- Clamps the tool flange's bearing into a robot wrist and carries the front seal.
- Datum: the wrist's front face, distances forward.
- Bearing 50×66×8 stands 5 mm out of that face. Its rings part at 57.5 mm, and the inner one turns.
- Wrist: 92 mm across, six M3 threads on an 80 circle.
- The turning flange is 56 mm across from 5 to 7.5, then 63 mm from there to 21.
- Lip seal for the 63 mm part: 63×71×5.
- The joint to the wrist takes an O-ring of 2 mm cord round the bearing.
- Tilting moment up to 60 N m.
- Works near the arc: hot spatter, dust. Grease inside.
- 4,000 a year.

A turned ring does three jobs here: clamp, seal carrier and O-ring seat. All its faces are round, so it comes off the lathe in C45, and only the screw holes are drilled. Steel suits hot spatter and a clamping lip just 2 mm thick.

The lip has a 61 mm bore. It covers 2.5 mm of the outer ring and clears the turning flange by 2.5 mm round it and 0.5 mm in front. The cap's rear face stops 0.15 mm off the wrist, so the screws load the bearing first. A corner groove beside the bearing holds the O-ring, which bridges that gap.

The seal's 71 mm seat opens to the front, so a worn seal can be drawn off forwards over the flange once the tool is off. At 60 N m the most loaded M3 sees 4×60/(6×0.08) = 500 N. The heads sink 4 mm into the 14 mm cap.

The model, in CadQuery:

```python
"""Bearing cap. The wrist's front face is z = 0, and z points forward."""

import cadquery as cq

EDGE = 0.5
CLAMP_GAP = 0.15  # a ring that clamps a bearing stands this far off its seat
GROOVE_DEPTH = 1.5
GROOVE_WIDTH = 2.8
GROOVE_EDGE = (GROOVE_DEPTH - CLAMP_GAP) / 3
CLEARANCE = 3.4  # ISO 273 medium, M3

# The turned section from (radius, height), anticlockwise, with its outer corners chamfered.
BEARING_CAP = [
    (33 + GROOVE_WIDTH + GROOVE_EDGE, CLAMP_GAP),
    (44.5 - EDGE, CLAMP_GAP),
    (44.5, CLAMP_GAP + EDGE),
    (44.5, 14 - EDGE),
    (44.5 - EDGE, 14),
    (35.5 + EDGE, 14),
    (35.5, 14 - EDGE),
    (35.5, 9),
    (32.5, 9),
    (32.5, 7),
    (30.5 + EDGE, 7),
    (30.5, 7 - EDGE),
    (30.5, 5 + EDGE),
    (30.5 + EDGE, 5),
    (33, 5),
    (33, GROOVE_DEPTH + EDGE),
    (33 + EDGE, GROOVE_DEPTH),
    (33 + GROOVE_WIDTH, GROOVE_DEPTH),
    (33 + GROOVE_WIDTH, CLAMP_GAP + GROOVE_EDGE),
]

piece = cq.Workplane("XZ").polyline(BEARING_CAP).close().revolve(360, (0, 0, 0), (0, 1, 0))

# screws
piece = (
    piece.faces(">Z")
    .workplane(origin=(0, 0, 14))
    .polarArray(80 / 2, 30, 360, 6)
    .cboreHole(CLEARANCE, 6, 4)
)

result = piece
```
